- Slides 200 mm along a loader's ball rail, carrying the lift for a microplate gripper.
- Origin: centre of the rail block's top; x right, y toward the centrifuge, z up, in mm.
- Rail block: M3 threads at (±10, ±7.5), 3.5 deep.
- Drive nut: M10 x 1, 8 long, along y from y 4, axis at x -34, z 5.5. The drive can push 94 N at most: 0.18 N m on a 12 mm lead, without friction.
- Lift motor: 35 square, 28 long, 22 pilot, shaft upward at (27, -47.5), four M3 threads 26 apart. Its leads leave at the back, at z -9, and go up through the carriage to the circuit board. The loader's floor is at z -13.
- The lowered head lands on the carriage at z 20.
- Lift column: its 6 wide groove takes an upright's end at x -5, y -26, z 4 to 20; M3 screws at z 4 and 16.
- Circuit board: 64 x 34, underside z 7, M3 at (23, 23) and (77, 23).
- Cover walls at x -15 and 51 leave only the space below z 13.
- Indoors; 200 a year.

Three levels have to meet in one stiff piece: the rail block, the lift motor and the nut. It is milled from 6061-T6.

The motor sets the layout. Hung under a 4 mm shelf whose top is at z 20, it ends 1 mm above the loader's floor. Standing on the shelf, it would be in the way of the head. A 6 mm web joins the shelf to a 4 mm foot on the rail block, and the web's end fits the column's groove.

The arms to the nut and the circuit board stay at z 0 to 4, so they pass under the cover walls. The nut's lug is 8 mm thick, to use its whole thread. At 94 N its arm bears 94 x 16 / (4 x 8² / 6) = 35 MPa, about an eighth of the alloy's yield.

Over the rail block, 1 mm counterbores leave 3 mm under the screw heads. M3 x 6 screws then enter the block by 3 mm and don't reach the bottom of its holes.

The part in build123d (millimetres):

```python
"""Carriage, drawn in the whole machine's coordinates: the brief's origin lies at (-18, -180, 18)."""

from collections import namedtuple
from math import cos, radians, sin
from build123d import *

UP, DOWN, RIGHT, LEFT, BACK, FRONT = (0, 0, 1), (0, 0, -1), (1, 0, 0), (-1, 0, 0), (0, 1, 0), (0, -1, 0)
CUT, SIDES = Mode.SUBTRACT, (1, -1)
HALF = 164
DEPTH = 457
PLINTH = 42
PLATE = 8
ROOF = 236
SKIN = 1.5
FLOOR = PLINTH + PLATE
WINDOW_X = 83
PILLAR = 12
PILLAR_AT = [(151, 90), (151, 376)]
COVER_SCREW_Z = 144
DECK_PILLAR_AT = [(HALF - 2 * SKIN - PILLAR / 2, 217)]
POST_AT = [(140, 76), (140, 350)]
PANEL_T = 3
PANEL_Y = DEPTH - SKIN - PANEL_T
BOND_AT = (0, PANEL_Y, 172)
AXIS_Y = 168
GUARD_R = 153
GUARD_T = 4
DECK = 174
DECK_TOP = DECK + PLATE
NEST_Z = 88.2
SWING_R = 70
DROP = 30
HANGER_X = 74
PIVOT_Z = NEST_Z + DROP
PIN_WASHER = 2
ARM_X = 86
ARM_T = 18
ROTOR_H = 30
ROTOR_TOP = PIVOT_Z + ROTOR_H / 2
MOTOR_Z = 166
CUP_T = 6
BUFFER = 15
BUFFER_R = 62
CUP_TOP = DECK_TOP + BUFFER + CUP_T
INDEX_AT = (HANGER_X + 3, AXIS_Y - SWING_R)
INDEX_L = 57
DOOR_LIFT = 73
BOLT_X = -89
BOLT_Z = 163
OPENING = WINDOW_X + 1
GUIDE_Z = (FLOOR, 232)
GUIDE_FLANGE = 2.5
FRAME_Y, FRAME_X = (16, 22), 106.5
JAMB_ANGLE = 50
JAMB_AT = [(116, 29), (122, 48)]
RAM_X = 95
RAM_Z = (97, 131)
RAM_FOOT = 20
LINK_X = 88
LINK_L = 12
LINK_Z = sum(RAM_Z) / 2
JAMB_MID = (FLOOR + DECK) / 2
LIP = 5
SIDE_SCREW_Z = 9
NOSE = -257
NOSE_X = 89
PAD_Z = 7
STAGE_Y = -100
STAGE_X = (42, 52)
BRACKET_Y = (-73, -50)
STAGE_MID = sum(STAGE_X) / 2
BRACKET_MID = sum(BRACKET_Y) / 2
STAGE_PITCH = 7.5
Rail = namedtuple("Rail", "w h pitch screw sink top gap block_w block_l along across deep")
MINI_12, MINI_9, MINI_7 = Rail(12, 8, 25, 3, 4.5, 13, 3, 27, 34.7, 15, 20, 3.5), Rail(9, 6.5, 20, 3, 3.5, 10, 2, 20, 28.9, 10, 15, 3), Rail(7, 4.8, 15, 2, 2.3, 8, 1.5, 17, 22.5, 8, 12, 2.5)
TRANSFER = INDEX_AT[1] - STAGE_Y  # from the stage to the bucket
REACH = TRANSFER + 2
LIFT = (-22, 18)
Y_RAIL_X, Y_RAIL_Y, Y_RAIL_L, Y_BLOCK = -18, -80, 240, -180
Y_SCREW_X, Y_SCREW_Z, Y_NUT = -52, 23.5, (-176, -168)
Y_MOUNT = (Y_NUT[1] + REACH, Y_NUT[1] + REACH + 8)
Y_BEARING = (Y_NUT[0] - 10, Y_NUT[0] - 2)
FOOT, WEB, SHELF, Z_SCREW = (LIP + MINI_12.top, 22), (-209, -203), (34, 38), (9, -227.5)
COLUMN_X = (-27, -23)
Z_RAIL_Y = -233
Z_RAIL_L = 69
Z_STOP = 83
Z_BLOCK = Z_STOP - LIFT[1] - MINI_9.block_l / 2
LEG_X = COLUMN_X[1] + MINI_9.top
GRIP_Y, GRIP_Z, GRIP_RAIL_X, GRIP_RAIL_Y, GRIP_RAIL_L, MOUNT_X = -175, 99, 40, -195, 38, (14, 19)
Y_HOME, Z_HOME, GRIP_HOME = (-24, -250, 10), (Z_SCREW[0], -235), (57, -208)  # they sense the column's foot, the Z screw's tip and the right block's end
GRIP_BLOCK = GRIP_RAIL_X + (GRIP_RAIL_L - MINI_7.block_l) / 2
HEAD_TOP = 112
WING_Z = 87
HEAD_FLOOR = 91
Board = namedtuple("Board", "at l w holes")
CONTROLLER = Board((-62, 292, DECK_TOP + 6), 110, 76, [(x, y) for x in (-50, 50) for y in (-33, 33)])
LOADER_BOARD = Board((56, 394, LIP + 6), 80, 120, [(x, y) for x in (-35, 35) for y in (-55, 36)])
JUNCTION = Board((32, -169, FOOT[1] + 3), 64, 34, [(-27, 12), (27, 12)])
BOARD_T = 1.6
SUPPLY_AT, AMP_AT, VALVES_AT, EARTH_AT = (76, 374, FLOOR), (-72, 374, FLOOR), (62, 300, DECK_TOP), (0, 345, FLOOR)
SUPPLY_HOLES = [(-29, 0, 0), (26, 0, 0)]


def both(points):
    return [(s * p[0], *p[1:]) for s in SIDES for p in points]


def at_z(points, z):
    return [(x, y, z) for x, y in points]


def grid(centre, u, v):
    return [tuple(Vector(centre) + Vector(u) * a / 2 + Vector(v) * b / 2) for a in SIDES for b in SIDES]


def ring(r, z):
    return [(r * cos(radians(a)), AXIS_Y + r * sin(radians(a)), z) for a in range(45, 360, 90)]


def at_jamb(r, along=0):
    """A point on the radius where the guard meets the right door post, or so far along the tangent."""
    a = radians(JAMB_ANGLE)
    return r * sin(a) + along * cos(a), AXIS_Y - r * cos(a) + along * sin(a)


def rail_holes(rail, length):
    n = int((length - 8) // rail.pitch)
    return [(k - n / 2) * rail.pitch for k in range(n + 1)]


def board_holes(board, z):
    return [(board.at[0] + x, board.at[1] + y, board.at[2] + z) for x, y in board.holes]


Fix = namedtuple("Fix", "kind d length way seats")
CAP, FLAT, BUTTON = "ISO4762", "ISO10642", "ISO7380"
SENSOR_PITCH = 7.5
GUARD_SEATS = both([(*at_jamb(GUARD_R - GUARD_T - 0.1), JAMB_MID + s * 42) for s in SIDES])
INWARD = both([(-sin(radians(JAMB_ANGLE)), cos(radians(JAMB_ANGLE)), 0)])
FIX = {
    "post": Fix(FLAT, 6, 16, DOWN, at_z(both(POST_AT), 0)),
    "skirt right": Fix(BUTTON, 3, 8, RIGHT, [(HALF, y, SIDE_SCREW_Z) for y in (117, 217, 317)]),
    "skirt left": Fix(BUTTON, 3, 8, LEFT, [(-HALF, y, SIDE_SCREW_Z) for y in (117, 217, 317)]),
    "skirt rear": Fix(BUTTON, 3, 8, BACK, both([(8, DEPTH, SIDE_SCREW_Z)])),
    "nose": Fix(FLAT, 3, 8, FRONT, both([(53, NOSE, SIDE_SCREW_Z)])),
    "nose right": Fix(FLAT, 3, 8, RIGHT, [(NOSE_X, -8, SIDE_SCREW_Z)]),
    "nose left": Fix(FLAT, 3, 8, LEFT, [(-NOSE_X, -8, SIDE_SCREW_Z)]),
    "bracket": Fix(CAP, 3, 10, UP, both([(97, BRACKET_MID, PAD_Z + 4)])),
    "stage": Fix(FLAT, 3, 12, UP, both([(STAGE_MID, BRACKET_MID - k * STAGE_PITCH, NEST_Z) for k in (0, 1)])),
    "y rail": Fix(CAP, 3, 8, UP, [(Y_RAIL_X, Y_RAIL_Y + k, LIP + MINI_12.h - MINI_12.sink) for k in rail_holes(MINI_12, Y_RAIL_L)]),
    "y block": Fix(CAP, 3, 6, UP, grid((Y_RAIL_X, Y_BLOCK, FOOT[0] + 3), (MINI_12.across, 0, 0), (0, MINI_12.along, 0))),
    "y mount": Fix(FLAT, 3, 10, DOWN, [(Y_SCREW_X + s * 7, sum(Y_MOUNT) / 2, 0) for s in SIDES]),
    "y bearing": Fix(FLAT, 3, 12, DOWN, [(Y_SCREW_X + s * 4.5, sum(Y_BEARING) / 2, 0) for s in SIDES]),
    "y motor": Fix(FLAT, 3, 12, FRONT, grid((Y_SCREW_X, Y_MOUNT[0], Y_SCREW_Z), (26, 0, 0), (0, 0, 26))),
    "y home": Fix(CAP, 2, 10, FRONT, [(Y_HOME[0] + s * SENSOR_PITCH / 2, *Y_HOME[1:]) for s in SIDES]),
    "z motor": Fix(FLAT, 3, 8, UP, grid((*Z_SCREW, SHELF[1]), (26, 0, 0), (0, 26, 0))),
    "column": Fix(FLAT, 3, 10, LEFT, [(COLUMN_X[0], sum(WEB) / 2, z) for z in (22, 34)]),
    "z rail": Fix(CAP, 3, 6, RIGHT, [(COLUMN_X[1] + MINI_9.h - MINI_9.sink, Z_RAIL_Y, Z_STOP - Z_RAIL_L / 2 + k) for k in rail_holes(MINI_9, Z_RAIL_L)]),
    "z block": Fix(FLAT, 3, 6, RIGHT, grid((LEG_X + 3.5, Z_RAIL_Y, Z_BLOCK), (0, MINI_9.across, 0), (0, 0, MINI_9.along))),
    "head": Fix(FLAT, 3, 10, UP, [(LEG_X + 5, y, HEAD_FLOOR) for y in (-239, -211)]),
    "grip rail": Fix(CAP, 2, 6, UP, both([(GRIP_RAIL_X + k, GRIP_RAIL_Y, HEAD_FLOOR + MINI_7.h - MINI_7.sink) for k in rail_holes(MINI_7, GRIP_RAIL_L)[::2]])),
    "finger": Fix(CAP, 2, 6, UP, both(grid((GRIP_BLOCK, GRIP_RAIL_Y, GRIP_Z + 4), (MINI_7.along, 0, 0), (0, MINI_7.across, 0)))),
    "grip motor right": Fix(CAP, 2, 8, RIGHT, [(MOUNT_X[1], GRIP_Y + s * 8, GRIP_Z + 8) for s in SIDES]),
    "grip motor left": Fix(CAP, 2, 8, LEFT, [(-MOUNT_X[1], GRIP_Y + s * 8, GRIP_Z + 8) for s in SIDES]),
    "grip mount": Fix(CAP, 2, 8, DOWN, both([(MOUNT_X[0] + 2.8, GRIP_Y + s * 8.5, WING_Z) for s in SIDES])),
    "z home": Fix(CAP, 2, 8, UP, [(Z_HOME[0] + s * SENSOR_PITCH / 2, Z_HOME[1], HEAD_FLOOR + 5) for s in SIDES]),
    "grip home": Fix(CAP, 2, 8, UP, [(GRIP_HOME[0] + s * SENSOR_PITCH / 2, GRIP_HOME[1], HEAD_FLOOR + 5) for s in SIDES]),
    "plate sensor": Fix(CAP, 2, 8, DOWN, [(s * SENSOR_PITCH / 2, -156, WING_Z - 3) for s in SIDES]),
    "head cover": Fix(FLAT, 3, 8, UP, both([(12, -195, HEAD_TOP)])),
    "junction": Fix(CAP, 3, 8, UP, board_holes(JUNCTION, BOARD_T)),
    "loader board": Fix(CAP, 3, 12, UP, board_holes(LOADER_BOARD, BOARD_T)),
    "mount": Fix(FLAT, 6, 30, UP, at_z(both(POST_AT), FLOOR)),
    "pillar": Fix(FLAT, 6, 20, DOWN, at_z(both(PILLAR_AT + DECK_PILLAR_AT + JAMB_AT), PLINTH)),
    "deck": Fix(CAP, 6, 20, UP, at_z(both(DECK_PILLAR_AT + JAMB_AT), DECK_TOP)),
    "guard right": Fix(BUTTON, 6, 16, INWARD[0], GUARD_SEATS[:2]),
    "guard left": Fix(BUTTON, 6, 16, INWARD[1], GUARD_SEATS[2:]),
    "top": Fix(BUTTON, 6, 20, UP, at_z(both(PILLAR_AT), ROOF + PLATE)),
    "motor": Fix(CAP, 5, 12, DOWN, ring(32.5, MOTOR_Z - CUP_T)),  # IEC face flange FT65
    "cup": Fix(CAP, 4, 10, UP, ring(BUFFER_R, CUP_TOP)),
    "imbalance": Fix(CAP, 2, 10, UP, [(s * SENSOR_PITCH / 2, AXIS_Y + 58, CUP_TOP + 5) for s in SIDES]),
    "rotor": Fix(CAP, 5, 40, DOWN, [(0, AXIS_Y, ROTOR_TOP - ROTOR_H - PIN_WASHER)]),
    "pivot right": Fix(BUTTON, 5, 12, RIGHT, [(ARM_X + ARM_T + PIN_WASHER, AXIS_Y + s * SWING_R, PIVOT_Z) for s in SIDES]),
    "pivot left": Fix(BUTTON, 5, 12, LEFT, [(-ARM_X - ARM_T - PIN_WASHER, AXIS_Y + s * SWING_R, PIVOT_Z) for s in SIDES]),
    "index": Fix(CAP, 3, 60, UP, grid((*INDEX_AT, DECK_TOP + INDEX_L - 4), (20, 0, 0), (0, 20, 0))[::3]),
    "frame": Fix(FLAT, 4, 16, FRONT, both([(x, FRAME_Y[0], DECK + PLATE / 2) for x in (22, 66)])),
    "frame foot": Fix(FLAT, 3, 16, DOWN, both([((OPENING + FRAME_X) / 2, sum(FRAME_Y) / 2, PLINTH)])),
    "guide": Fix(FLAT, 3, 8, FRONT, both([(102.6, FRAME_Y[0] - GUIDE_FLANGE, sum(GUIDE_Z) / 2 + k * 52) for k in (-1.5, -0.5, 0.5, 1.5)])),
    "ram": Fix(CAP, 3, 25, BACK, [(RAM_X + s * 5, FRAME_Y[1] + RAM_FOOT, z) for s in SIDES for z in (RAM_Z[0] - 6, RAM_Z[1] + DOOR_LIFT + 6)]),
    "link": Fix(CAP, 3, 16, FRONT, [(LINK_X, FRAME_Y[1] + 1 - LINK_L, LINK_Z)]),
    "bolt": Fix(CAP, 3, 30, BACK, [(BOLT_X + s * 6, FRAME_Y[1] + 25, BOLT_Z + 8) for s in SIDES]),
    "panel": Fix(CAP, 4, 10, UP, both([(55, PANEL_Y - 14, FLOOR + PANEL_T)])),
    "panel earth": Fix(BUTTON, 4, 10, BACK, [(BOND_AT[0], PANEL_Y + PANEL_T, BOND_AT[2])]),
    "supply": Fix(FLAT, 3, 12, DOWN, [(SUPPLY_AT[0] + x, SUPPLY_AT[1], PLINTH) for x, *_ in SUPPLY_HOLES]),
    "amplifier": Fix(CAP, 4, 10, UP, grid((*AMP_AT[:2], FLOOR + 3), (100, 0, 0), (0, 76, 0))),
    "valves": Fix(CAP, 3, 25, UP, [(VALVES_AT[0] + s * 30, VALVES_AT[1], DECK_TOP + 18) for s in SIDES]),
    "controller": Fix(CAP, 3, 12, UP, board_holes(CONTROLLER, BOARD_T)),
    "earth": Fix(CAP, 4, 8, UP, [(*EARTH_AT[:2], FLOOR + 0.8)]),
    "cover right": Fix(BUTTON, 4, 10, RIGHT, [(HALF + 0.8, DECK_PILLAR_AT[0][1], COVER_SCREW_Z)]),
    "cover left": Fix(BUTTON, 4, 10, LEFT, [(-HALF - 0.8, DECK_PILLAR_AT[0][1], COVER_SCREW_Z)]),
    "cover rear": Fix(BUTTON, 4, 10, BACK, both([(62, DEPTH + 0.8, COVER_SCREW_Z)])),
}
CLEARANCE = {2: 2.4, 3: 3.4, 4: 4.5, 5: 5.5, 6: 6.6}


def outline(points):
    """A face through (u, v) or (u, v, corner radius)."""
    face = Face(Wire.make_polygon([p[:2] for p in points]))
    for p in points:
        if len(p) > 2:
            face = face.fillet_2d(p[2], [min(face.vertices(), key=lambda v: (Vector(v) - Vector(p[:2])).length)])
    return face


def prism(points, span, along="z", mode=Mode.ADD):
    """An outline in (x, y), (y, z) or (x, z), extruded over a span of the third axis."""
    plane, way = {"z": (Plane.XY, UP), "x": (Plane.YZ, RIGHT), "y": (Plane.XZ, BACK)}[along]
    face = outline(points) if isinstance(points, list) else points
    extrude(Pos(Vector(way) * min(span)) * (plane * face), abs(span[1] - span[0]), dir=way, mode=mode)


def box(u, v, span, r=0, along="z", mode=Mode.ADD):
    prism([(a, b, r) if r else (a, b) for a, b in ((u[0], v[0]), (u[1], v[0]), (u[1], v[1]), (u[0], v[1]))], span, along, mode)


def about(middle, size):
    return middle - size / 2, middle + size / 2


def rods(points, way, d, length, mode=Mode.ADD):
    with Locations(*[Plane(p, z_dir=way) for p in points]):
        Cylinder(d / 2, length, align=(Align.CENTER, Align.CENTER, Align.MIN), mode=mode)


def holes(points, way, d, depth):
    rods(points, way, d, depth, CUT)


def countersinks(seats, way, d):
    with Locations(*[Plane(p, z_dir=way) for p in seats]):
        Cone(1.12 * d, d / 2, 0.62 * d, align=(Align.CENTER, Align.CENTER, Align.MIN), mode=CUT)


def cleared(*names, extra=0):
    """Clearance holes, countersunk for flat heads."""
    for f in map(FIX.get, names):
        holes(f.seats, -Vector(f.way), CLEARANCE[f.d] + extra, f.length)
        if f.kind == FLAT:
            countersinks(f.seats, -Vector(f.way), f.d)


def tapped(*names, beyond=2.5):
    for f in map(FIX.get, names):
        holes(f.seats, -Vector(f.way), f.d, f.length + beyond)


lug, right, (x, y, _) = about(Y_SCREW_X, 17), Z_SCREW[0] + 18, JUNCTION.at
(_, far), (near, rear) = about(x, JUNCTION.l), about(y, JUNCTION.w)
with BuildPart() as p:
    prism([(COLUMN_X[1], WEB[0]), (right, WEB[0]), (right, near, 4), (far, near, 3), (far, rear, 3), (-32, rear, 3), (-32, Y_NUT[1], 4), (lug[0], Y_NUT[1]),
           (lug[0], Y_NUT[0]), (-32, Y_NUT[0], 4), (-32, -196, 3), (COLUMN_X[1], -196, 4)], FOOT)
    box(lug, Y_NUT, about(Y_SCREW_Z, 17))
    box((COLUMN_X[1], right), WEB, (FOOT[1], SHELF[0]))
    edge = Z_SCREW[0] - 17.5
    prism([(COLUMN_X[1], WEB[1]), (COLUMN_X[1], WEB[0]), (edge, WEB[0], 4), (edge, -245), (right, -245), (right, WEB[1])], SHELF)
    rods(board_holes(JUNCTION, 0), DOWN, 7, JUNCTION.at[2] - FOOT[1])
    box((0, 14), (-200, -190), FOOT, 4, mode=CUT)  # for the Z motor's leads
    holes([(*Z_SCREW, SHELF[1])], DOWN, 22.2, 4)
    holes([(Y_SCREW_X, Y_NUT[0], Y_SCREW_Z)], BACK, 10, 8)  # M10 x 1 for the nut
    holes(FIX["y block"].seats, UP, 6.5, 2)
    cleared("y block", "z motor")
    tapped("column", "junction")

result = p.part
```
